Six lamps light the scene for a night camera, three on each side of its lens, and each needs its light gathered into a forward beam. Taking the lens axis as datum, the lamps on one side stand at (20.9, 10.7), (22.3, 0) and (20.9, −10.7) mm; the other side is the same turned by half a turn. The lamp board's face and the clear window in front of it are 6.5 mm apart. For the last 2 mm before the window the head's wall leaves a 12.1 mm hole round each lamp. Keep a 5 mm circle free at the board for the lamp itself. The reflecting faces are seen through the window, inside a sealed head. Plan on 100,000 cameras a year.

Neighbouring lamps are only 10.8 mm apart, and a cup that fills its 12.1 mm hole is 11.9 mm across, so the three cups run into one another. That makes them one moulding, with 0.9 mm of wall left between the mouths. The lamp pattern is symmetrical, so the same piece turned round serves the other side.

ABS takes a bright vacuum coat of aluminium. Each cup is an open cone, from 5.4 mm at the lamp to 9.9 mm at the window, with no undercut for the mould or shadow for the coating.

Twenty flutes run along each cone, 5% of the radius deep. They break up the lamp's image and smooth the beam, and because they follow the pull the core slides out.

The height is the full 6.5 mm, so board and window hold the piece and it needs no screws.

CAD program (FreeCAD, mm):

```python
"""Reflector. Three fluted cups in one moulding."""

import math

import FreeCAD as App
import Part
from FreeCAD import Vector

FACE_Z = 46
GLAZING_T = 1
SEAT_Z = FACE_Z - 2 * GLAZING_T
CUPS, CUP_D, CUP_THROAT, CUP_FLUTES = [(20.9, 10.7), (22.3, 0), (20.9, -10.7)], 9.8, 5.4, 20
LED_Z = 37.5


def flutes(d, z):
    corners = []
    for k in range(2 * CUP_FLUTES):
        r = d / 2 * (1 - 0.05 * (k % 2))
        a = math.pi * k / CUP_FLUTES
        corners.append(Vector(r * math.cos(a), r * math.sin(a), z))
    return Part.makePolygon(corners + corners[:1])


height = SEAT_Z - LED_Z
cup = Part.makeCone((CUP_THROAT + 2) / 2, (CUP_D + 2.1) / 2, height)
bore = Part.makeLoft([flutes(CUP_THROAT, 0), flutes(CUP_D + 0.1, height)], True, True)

cups = [cup.translated(Vector(x, y, 0)) for x, y in CUPS]
reflector = cups[0].multiFuse(cups[1:]).removeSplitter()
for x, y in CUPS:
    reflector = reflector.cut(bore.translated(Vector(x, y, 0)))

result = reflector
Part.show(result)
```
